Between a motor's shaft and the friction disc of its holding brake sits a hub on which the disc can slide. Distances are from the shaft's shoulder, toward the rear.

- Shaft seat 22.035 mm, with a key 5 x 12 mm centred at 7 mm that stands 2 mm above the seat. The hub must not shift or rattle.
- Disc: 4 mm thick, from 10.5 to 14.5 mm when braked. It has 26 internal involute teeth, module 1.5, 20°, cut for 0.1 mm of play on standard teeth.
- The armature behind the disc starts at 14.5 mm. Its bore is 36 mm, and it creeps forward as the lining wears.
- Torque up to 19 N m, reversing.
- The disc is pushed on blind during repair.
- 5,000 a year.

Torque reverses on small teeth and on one key, so the hub is C45. It is turned as a blank, hobbed on the finished bore so that the teeth run true to the shaft, and broached for the key.

The bore is 22 mm, 0.035 mm under the seat, and goes on warm. The shrink keeps it from rattling. If the key had to carry everything, it would bear 19,000 / 11 / (7 × 2) = 123 MPa, which C45 takes.

Standard teeth come out at 42 mm over their tips, more than the armature's bore. The hub therefore has to end before the armature starts: it is 14 mm long, which leaves 0.5 mm for wear and still puts 3.5 mm of it under the disc. Chamfers of 0.5 mm at both ends help the disc find the teeth.

The part in CadQuery (millimetres):

```python
"""Brake hub."""

from math import acos, cos, degrees, pi, radians, sin, tan
import cadquery as cq

lead = 0.5  # lead-in chamfer
brake_l = 25
brake_back_at = 147
pole_at = brake_back_at - brake_l
air_gap = 0.2
armature_t = 4.8
armature_at = pole_at - air_gap - armature_t
spline_module = 1.5
spline_teeth = 26
hub_bore, hub_l = 22, 14
hub_at = armature_at - 0.5 - hub_l
hub_key = (5, 12, 3, hub_at + hub_l / 2)
keyway_depth = 2.3
key_play = 0.05


def polar(r, angle):
    return r * cos(radians(angle)), r * sin(radians(angle))


def half_section(corners):
    """The section that is revolved about z, from corners (r, z)."""
    return cq.Workplane("XZ").polyline(corners).close()


def ring_corners(bore, outside, length, edge):
    a, b = bore / 2, outside / 2
    return [(a, edge), (a + edge, 0), (b - edge, 0), (b, edge),
            (b, length - edge), (b - edge, length), (a + edge, length), (a, length - edge)]


def keyed_bore(bore, key, length):
    key_top = bore / 2 + keyway_depth
    keyway = (
        cq.Workplane("XY")
        .center(0, key_top / 2)
        .rect(key[0] + key_play, key_top)
        .extrude(length)
    )
    return cq.Workplane("XY").circle(bore / 2).extrude(length).union(keyway)


def spline_section(root, tip, play):
    """Involute teeth of 20 degrees between two radii, thicker by play."""
    pitch_r = spline_module * spline_teeth / 2
    base_r = pitch_r * cos(radians(20))

    def flank(r):
        roll = acos(min(base_r / r, 1))
        return degrees((pi * spline_module / 2 + play) / (2 * pitch_r) + tan(radians(20)) - radians(20) - tan(roll) + roll)

    step, foot = 360 / spline_teeth, max(root, base_r)
    section = cq.Workplane("XY").moveTo(*polar(root, 90 - flank(foot)))
    for a in (90 + step * k for k in range(spline_teeth)):
        if root < foot:
            section = section.lineTo(*polar(foot, a - flank(foot)))
        section = (
            section
            .threePointArc(polar(pitch_r, a - flank(pitch_r)), polar(tip, a - flank(tip)))
            .threePointArc(polar(tip, a), polar(tip, a + flank(tip)))
            .threePointArc(polar(pitch_r, a + flank(pitch_r)), polar(foot, a + flank(foot)))
        )
        if root < foot:
            section = section.lineTo(*polar(root, a + flank(foot)))
        section = section.threePointArc(polar(root, a + step / 2), polar(root, a + step - flank(foot)))
    return section.close()


hub_d = spline_module * (spline_teeth + 2)

hub = (
    spline_section(hub_d / 2 - 2.25 * spline_module, hub_d / 2, 0)
    .extrude(hub_l)
    .cut(keyed_bore(hub_bore, hub_key, hub_l))
    .intersect(
        half_section(ring_corners(hub_bore - 0.2, hub_d + 0.2, hub_l, lead + 0.1))
        .revolve(360, (0, 0, 0), (0, 1, 0))
    )
)

result = hub
```
